- Clamps the friction pack of a torque limiter. Two identical springs lie nested and share the force.
- Required: at least 11.5 kN from each at 3.175 mm of squeeze, with the force nearly level there and the spring not yet flat.
- Lower neighbour: a flat plate 177.8 mm across.
- Upper neighbour: a plate with a 112.4 mm spigot and a flat seat round it out to 115 mm. From there its underside drops 0.5 mm by its rim at 133.35 mm; the spring must stay clear of it.
- The load is static, held for months; the squeeze is changed only at setting.
- Dust and occasional damp, no oil.
- 6,000 a year.

A level force near the end of the stroke calls for a cone much higher than the thickness. I take 5.7 mm of cone on 3 mm, a ratio of 1.9. With 162 mm outside and a 114 mm bore, the disc-spring formula gives 13.3 kN at 3.175 mm, close to the top of the curve. That is 56% of the cone, so the spring is well short of flat.

The bore puts the inner rim on the narrow seat and leaves 1.6 mm of play on the spigot's diameter, since the bore closes as the cone flattens. At full squeeze the cone still slopes by 6 degrees, against about 3 degrees on the plate above, so only the rim touches.

The spring is blanked from even strip, coned, then quenched and tempered. Presetting limits later loss of force under the standing load. The upper outer edge has a 0.9 mm radius.

The model, in CadQuery:

```python
"""Disc spring."""

from math import hypot
import cadquery as cq

SPRING_D, SPRING_T, SPRING_R = 162, 3, 0.9
SPRING_BORE, SPRING_CONE = 114, 5.7
SPRING_W = (SPRING_D - SPRING_BORE) / 2
NEST = SPRING_T * hypot(SPRING_W, SPRING_CONE) / SPRING_W

spring = (
    cq.Workplane("XZ")
    .polyline([
        (SPRING_D / 2, 0),
        (SPRING_D / 2, NEST),
        (SPRING_BORE / 2, SPRING_CONE + NEST),
        (SPRING_BORE / 2, SPRING_CONE),
    ])
    .close()
    .revolve(360, (0, 0, 0), (0, 1, 0))
    .edges("%CIRCLE")
    .filter(lambda e: abs(e.Center().z - NEST) < 1e-3)
    .fillet(SPRING_R)
)

result = spring
```
